- Closes the bottom of a free-standing control console and joins its legs to its body. Datum: the outside of the console's back (x = 0) and the room's floor (z = 0).
- Back sheet: 1.5 mm thick, lower edge at z = 145.
- Side sheets: inner faces 1,397 mm apart, lower edges at z = 145.
- Front of the console: x = 360. Two doors hang there, with lower edges at z = 191, and need a fixed edge 3 mm below them.
- Door stop: a strip from side to side behind the doors' lower edges, which carries their gasket. Front face at x = 338, lower edge at z = 170.
- Four angle legs are welded on underneath, one in each corner.
- The whole console weighs about 105 kg. Its equipment hangs on the back and not on the floor.
- Cables leave through one side and the back. Tile dust must stay out.
- 40 a year.

The floor carries little itself, but it must be tight and must not sag under the doors. One sheet with one fold is stiff enough, but it is not tight: dust that passes the gap under the doors drops behind the lip and gets in under the door stop, which ends 23.5 mm above the sheet. So the lip has a second fold at its top and returns 22 mm at z = 188 to the front of the stop. Sealant closes the joint there and at the return's two ends, wiped flush so that the gasket still lies flat on the stop.

It is 1.5 mm DC01, 1,397 mm long to fit between the sides. It runs from the inside of the back sheet to the front, where it turns up by 43 mm. This lip ends at z = 188 and is the fixed edge below the doors, with their 3 mm gap. It also stiffens the long front edge, which has no other support between the legs.

No holes are cut, since no cable comes through here and every opening would let in dust. The legs are welded under the corners, so the console's weight, about 260 N a leg, goes down beside the welded sides and not through the open sheet.

The blank is laser cut and folded twice, the return first. At 40 a year nothing more is worth tooling.

CAD program (build123d, mm):

```python
"""Console floor."""

from functools import cache
from build123d import *

SHEET = 1.52
CON_D = 360
CON_W = 1400
CON_LEG = 145
CON_INSIDE = CON_W - 2 * SHEET
DOOR_Z = (188, 1090)
STOP_FRONT = 338  # front face of the door stop


def folded_section(outside, t, r):
    """The section of a folded sheet, from its outside corners taken clockwise."""
    points = [complex(*p) for p in outside]
    inward = [(b - a) / abs(b - a) * -1j for a, b in zip(points, points[1:])]
    pairs = zip(inward[:1] + inward, inward + inward[-1:])
    inside = [p + t * (m + n) / (1 + (m / n).real) for p, (m, n) in zip(points, pairs)]
    inside = [(p.real, p.imag) for p in inside]
    with BuildSketch() as section:
        with BuildLine():
            FilletPolyline(*outside, radius=r + t)
            FilletPolyline(*inside, radius=r)
            Line(outside[0], inside[0])
            Line(outside[-1], inside[-1])
        make_face()
    return section.sketch


@cache
def make_console_floor():
    """Its lip returns to the door stop, where the joint is sealed against dust."""
    outline = [(STOP_FRONT, DOOR_Z[0]), (CON_D, DOOR_Z[0]), (CON_D, CON_LEG), (SHEET, CON_LEG)]
    with BuildPart() as floor:
        extrude(Plane.XZ * folded_section(outline, SHEET, SHEET), amount=CON_INSIDE / 2, both=True)
    return floor.part


result = make_console_floor()
```
